When a press ram returns too far, its ball nut would run into the bearing housing behind it. A buffer on the nut's flange has to prevent that.

- Datum: the flange's rear face, 48 mm in diameter with two flats 40 mm apart. The buffer travels with it and may not overhang it, since a proximity switch looks past one flat.
- Six M5 cap screws stand on this face, on a 38 mm circle at 45, 90, 135, 225, 270 and 315° from the middle of a flat. Their heads are 8.5 mm wide and 5 mm high, and must never strike the housing.
- The 16 mm screw shaft turns in the middle; the nut's wiper seat is 22 mm wide.
- The housing's flat face is 10 mm behind the datum at home. Leave at least 1 mm free.
- Peak push 5,280 N; grease present; 300 a year.

The screw heads take about a quarter of the flange's face, so the buffer has to use what lies between them. I cut it from urethane sheet to the flange's own outline, 48 mm round and 40 across the flats, with a 22 mm hole that matches the wiper's seat.

Six notches, 9.5 mm wide and open to the outside, clear the heads by 0.5 mm all round. They leave 3.25 mm of rubber to the hole, so the ring stays in one piece for gluing.

About 800 mm² remains, which puts the peak at 5,280 / 800 = 6.6 MPa. At 8 mm thick the stop stands 3 mm above the heads and leaves 2 mm free at home. I estimate a squeeze of 2.6 mm at the peak, so only 0.4 mm is left. That must be tested.

CAD program (FreeCAD, mm):

```python
"""Rear stop. It covers the ball nut's flange, between the heads of its screws."""

import FreeCAD as App
import Part
from FreeCAD import Vector

REAR = Vector(0, 1, 0)
COUNTERBORE = {2.5: (5, 2.7), 3: (6, 3.2), 4: (8, 4.4), 5: (9.5, 5.4)}
HOLDER_D = 48
NUT_AF = 40
NUT_PCD = 38
NUT_ANGLES = (45, 90, 135, 225, 270, 315)
NUT_WIPER_D = 22
REAR_STOP_T = 8

head_way = COUNTERBORE[5][0]

stop = Part.makeCylinder(HOLDER_D / 2, REAR_STOP_T, Vector(0, 0, 0), REAR)
stop = stop.common(Part.makeBox(NUT_AF, REAR_STOP_T, 2 * HOLDER_D, Vector(-NUT_AF / 2, 0, -HOLDER_D)))
stop = stop.cut(Part.makeCylinder(NUT_WIPER_D / 2, REAR_STOP_T, Vector(0, 0, 0), REAR))

# A way for a screw's head, round at the screw and open at the rim
r = head_way / 2
x_in = NUT_PCD / 2
x_out = x_in + head_way
low_in, low_out = Vector(x_in, 0, -r), Vector(x_out, 0, -r)
high_in, high_out = Vector(x_in, 0, r), Vector(x_out, 0, r)
outline = Part.Wire([
    Part.Arc(high_in, Vector(x_in - r, 0, 0), low_in).toShape(),
    Part.LineSegment(low_in, low_out).toShape(),
    Part.LineSegment(low_out, high_out).toShape(),
    Part.LineSegment(high_out, high_in).toShape(),
])
way = Part.Face(outline).extrude(REAR * REAR_STOP_T)

for angle in NUT_ANGLES:
    stop = stop.cut(way.rotated(Vector(0, 0, 0), Vector(0, -1, 0), angle))

result = stop
Part.show(result)
```
